We need the wheel body for a small robot kit, 20,000 a year. Distances are from the wheel's middle plane.

- The tyre is rubber, 39 mm across and 15 wide. Its two beads have a bore of 22.2 and outer faces at 5.0 to either side. Its lips, of 24.2 bore, span 5.6 to 6.9.
- The wheel runs on a fixed 3 mm axle.
- A gear is pressed in from inboard. Its 12-tooth involute spline of module 0.5, 20 degrees and profile shift +0.3, its teeth thinned by 0.05 and 7.0 over the tips, starts at 12.0 and is 2.7 long, with gate marks on its end. The gear's own 3.1 bore helps carry the wheel.
- Outboard, an 8 mm collar 5 long holds the wheel. The hex key for its radial screw must pass beside the tyre.
- Loads are 20 N at the middle plane and 40 mN m at stall.
- Tyre and gear are fitted by hand.

Nylon is tough enough for a tyre levered on by hand and runs dry on the axle, so I mould the hub in PA6. The tyre sits in a channel with a 23 mm seat between 24.8 mm flanges, which stretches its beads by 3.6%. That channel is an undercut and costs two slides in the mould.

Six spokes, 2.6 wide and 6.8 deep, join rim and boss, with 1 degree of draft. The boss runs inboard to the gear. Its socket is 0.06 smaller over the tips than the spline, for a press fit, and 3.3 deep, so the gate marks have 0.6 of room.

The axle touches only a land 2.5 long at the outer end; behind it the bore widens with draft. With the gear's bore inboard, that supports the wheel on both sides of its load. The nave stands out to 5.8, which puts the middle of the collar's screw at 8.5, where its 1.5 key just passes the tyre's side.

The part in build123d (millimetres):

```python
"""Hub."""

import math
from functools import cache
from build123d import *

RUNNING_BORE = 3.1
END_PLAY = 0.2
BOARD_HALF = 37
MODULE, PRESSURE_ANGLE, DEDENDUM, BACKLASH, ROOT_FILLET = 0.5, 20, 1.25, 0.05, 0.12
SPLINE_TEETH = 12
SPLINE_SHIFT = 0.3
SPLINE_TIP = 7
SPLINE_PRESS = 0.06
GEAR_W = 1.8
SPLINE_L = 2.7
THRUST_L = 0.5
PIP_ROOM = 0.6  # in the hub, beyond the spline's end, where the wheel gear is gated
WHEEL_Y = 51.5
RIM_R, RIM_T = 12.4, 6.9  # flange's radius and outer face
SEAT_R, SEAT_T, FLANGE_T = 11.5, 5, 5.6  # channel for the beads
RIM_STEPS = (11.3, 6.3), (10.4, 5.7)  # radius and floor of each step in the face
BARREL_R = 9.6
SPOKES, SPOKE_W, SPOKE_T, SPOKE_BACK, SPOKE_FILLET = 6, 2.6, 4.8, -2, 0.45
NAVE_D, NAVE_T, BOSS_D = 7.6, 5.8, 9.2  # the nave holds the collar out, so that its key passes the tyre
HUB_LAND, DRAFT = 2.5, 1
WHEEL_GEAR_Y = BOARD_HALF + END_PLAY + THRUST_L
BOSS_T = WHEEL_GEAR_Y + GEAR_W - WHEEL_Y


def polar(r, degrees):
    return r * math.cos(math.radians(degrees)), r * math.sin(math.radians(degrees))


@cache
def tooth_outline(teeth, shift, tip_d):
    """A spur gear's section, with a tooth on +x."""
    pitch_r, alpha = MODULE * teeth / 2, math.radians(PRESSURE_ANGLE)
    base_r, root_r, tip_r = pitch_r * math.cos(alpha), pitch_r + MODULE * (shift - DEDENDUM), tip_d / 2
    thickness = MODULE * (math.pi / 2 + 2 * shift * math.tan(alpha)) - BACKLASH

    def half(r):
        roll = math.acos(min(base_r / r, 1))
        return math.degrees(thickness / 2 / pitch_r + math.tan(alpha) - alpha - math.tan(roll) + roll)

    foot_r = max(base_r, root_r)
    with BuildSketch() as tooth:
        with BuildLine():
            for hand in (-1, 1):
                ThreePointArc(*[polar(r, hand * half(r)) for r in (foot_r, (foot_r + tip_r) / 2, tip_r)])
            Line(polar(tip_r, -half(tip_r)), polar(tip_r, half(tip_r)))
            Polyline(*[polar(r, hand * half(foot_r)) for r, hand in ((foot_r, -1), (root_r - MODULE, -1), (root_r - MODULE, 1), (foot_r, 1))])
        make_face()
    with BuildSketch() as gear:
        Circle(root_r)
        with PolarLocations(0, teeth):
            add(tooth.sketch)
        fillet([v for v in gear.vertices() if abs(math.hypot(v.X, v.Y) - root_r) < 0.001], ROOT_FILLET)
    return gear.sketch


slope = math.tan(math.radians(DRAFT))
(r1, t1), (r2, t2) = RIM_STEPS
face = [(SEAT_R, SEAT_T), (RIM_R, FLANGE_T), (RIM_R, RIM_T), (r1, RIM_T), (r1 - 0.1, t1), (r2, t1), (r2 - 0.1, t2), (BARREL_R, t2)]
with BuildPart() as hub:
    with BuildSketch(Plane.XZ):  # rim
        Polygon(*face, (BARREL_R - slope * (t2 - SPOKE_BACK), SPOKE_BACK), *[(r, -t) for r, t in face[::-1]], align=None)
    revolve(axis=Axis.Z)
    with BuildSketch(Plane.XZ):  # nave, and the boss that takes the spline
        Polygon((0, BOSS_T), (BOSS_D / 2 - slope * (SPOKE_BACK - BOSS_T), BOSS_T), (BOSS_D / 2, SPOKE_BACK),
                (NAVE_D / 2 + slope * (NAVE_T - SPOKE_BACK), SPOKE_BACK), (NAVE_D / 2, NAVE_T), (0, NAVE_T), align=None)
    revolve(axis=Axis.Z)
    with BuildSketch(Plane.XY.offset(SPOKE_BACK)):
        with PolarLocations((BARREL_R + 0.5 + NAVE_D / 2 - 1) / 2, SPOKES):
            Rectangle(BARREL_R + 0.5 - NAVE_D / 2 + 1, SPOKE_W + 2 * slope * (SPOKE_T - SPOKE_BACK))
    extrude(amount=SPOKE_T - SPOKE_BACK, taper=DRAFT)
    fillet([e for e in hub.edges() if abs(e.bounding_box().min.Z - SPOKE_BACK) + abs(e.bounding_box().max.Z - SPOKE_T) < 0.01], SPOKE_FILLET)
    with BuildSketch(Plane.XY.offset(BOSS_T)):
        add(tooth_outline(SPLINE_TEETH, SPLINE_SHIFT - SPLINE_PRESS, SPLINE_TIP - SPLINE_PRESS))
    extrude(amount=SPLINE_L + PIP_ROOM, mode=Mode.SUBTRACT)
    with BuildSketch(Plane.XZ):  # it runs on a land at its outer end, and on the wheel gear's bore
        floor, land = BOSS_T + SPLINE_L + PIP_ROOM, NAVE_T - HUB_LAND
        Polygon((0, floor), (RUNNING_BORE / 2 + slope * (land - floor), floor), (RUNNING_BORE / 2, land), (RUNNING_BORE / 2, NAVE_T), (0, NAVE_T), align=None)
    revolve(axis=Axis.Z, mode=Mode.SUBTRACT)

result = hub.part
```
